A rubber wiper, 1.2 mm thick, is to be bonded to a stiff carrier on each end of a guide block. The carrier also closes the seats in the end cap behind it. Positions are x across and height over the rail's underside.

- End cap: flat, 42 wide, 44 at the ball rows, 37.4 above height 27 where the side seals lie beside it, top at height 32. The channel round it is 43 wide.
- Ball rows at x = ±21, heights 17 and 23, balls of 3.175.
- Hooked strips lie in seats in the cap at x = ±18, height 20, and must be kept in.
- A 10 mm screw turns at height 21.
- M3 screws pass at x = ±15, height 24, and an M3 nipple at x = -7, height 28.
- The side seals hook in by tabs, 0.8 x 2.2, at x = ±19.1, height 29.3.
- The end stop may push on the wiper with 1.1 kN.
- Grease and damp air; 20,000 a year.

Everything here lies in one plane, so it is a flat blank: 0.8 mm stainless 304, pierced and blanked from strip, with the rubber cured onto it afterwards. The end cap backs it, so it needs no ribs against the stop's push.

It is 42 mm wide, which leaves 0.5 mm to each wall of the channel; the rubber closes the rest. It runs from height 14 to 32 and so reaches past both ball rows, the lower one by about 1.4 mm. It also lies over the hooked strips, and they can't lift off their posts.

The screw passes through an 11 mm hole with 0.5 mm all round. The M3 screws and the nipple have 3.4 mm holes. Two slots, 1.0 x 2.4 mm, take the side seals' tabs with 0.1 mm of play, so the screws that hold this plate hold those seals too. About 1.4 mm of steel remains outside each slot. The corners are rounded to 1 mm.

The part in CadQuery (millimetres):

```python
"""Seal plate, drawn lying down: x across, y the height over the rail's underside, z outward from the end cap."""

import cadquery as cq

CLEAR = {2.5: 2.9, 3: 3.4, 5: 5.5}  # ISO 273 medium
AXIS_Z = 21
ROW_X = 21
NUT_BORE = 11
BLOCK_W = 37.4
VALLEY_Z = 32
PLATE_SCREW_X = 15
PLATE_SCREW_Z = 24
PORT_X = -7
PORT_Z = 28
SEAL_PLATE_T = 0.8
SEAL_BOTTOM = 14
SEAL_R = 1
BACKING_T = 0.8
TAB_H = 2.2
TAB_Z = 29.3
TAB_PLAY = 0.1
SIDES = (-1, 1)
PLATE_HOLES = [(side * PLATE_SCREW_X, PLATE_SCREW_Z) for side in SIDES]
TABS = [(side * (BLOCK_W + BACKING_T) / 2, TAB_Z) for side in SIDES]

plate = (
    cq.Workplane("XY")
    .box(2 * ROW_X, VALLEY_Z - SEAL_BOTTOM, SEAL_PLATE_T, centered=(True, False, False))
    .translate((0, SEAL_BOTTOM, 0))
    .edges("|Z")
    .fillet(SEAL_R)
)

openings = (
    cq.Workplane("XY")
    .pushPoints([(0, AXIS_Z)])
    .circle(NUT_BORE / 2)
    .pushPoints([*PLATE_HOLES, (PORT_X, PORT_Z)])
    .circle(CLEAR[3] / 2)
    .pushPoints(TABS)
    .rect(BACKING_T + 2 * TAB_PLAY, TAB_H + 2 * TAB_PLAY)
    .extrude(SEAL_PLATE_T)
)

result = plate.cut(openings)
```
